- A friction ring, used in four places on a tape winding machine: two in a slipping clutch, two in reel brakes.
- In the clutch it lies between two flat metal faces, the smaller 44 mm across, round an 11.96 mm shaft, pressed with 46 N. The two rings together should slip at about 0.4 N m.
- In the brakes it lies round a 12.8 mm fixed axle, against a plastic disc 50 mm across, pressed with 11 N.
- Slip is slow, around 20 to 30 rpm, but goes on all day. It must be smooth, without oil.
- One size should serve all four places: 800 a year.

Continuous slow slip calls for a soft, dry material that doesn't grab, so I take wool felt. Rings of this size are laser cut from flat sheet with no tool to make.

The larger shaft sets the bore: 13 mm clears the 12.8 mm axle by 0.1 mm all round, so the ring centres itself there. The outside is 44 mm, the full width of the clutch's faces.

With these diameters friction acts at a mean radius of 15.7 mm. Two faces under 46 N reach 0.4 N m at a friction of 0.4 / (2 × 46 × 0.0157) = 0.28, which is plausible for dry felt but must be tested. The pressure is 46 N over 1,388 mm², or 0.03 MPa, so wear should be slow. The ring is 2 mm thick.

The part in OpenSCAD (millimetres):

```openscad
// Friction felt.

$fn = 96;

FELT_D = 44;
FELT_T = 2;
BORE_D = 13;

eps = 0.01;

difference() {
    cylinder(d = FELT_D, h = FELT_T);
    translate([0, 0, -eps])
        cylinder(d = BORE_D, h = FELT_T + 2 * eps);
}
```
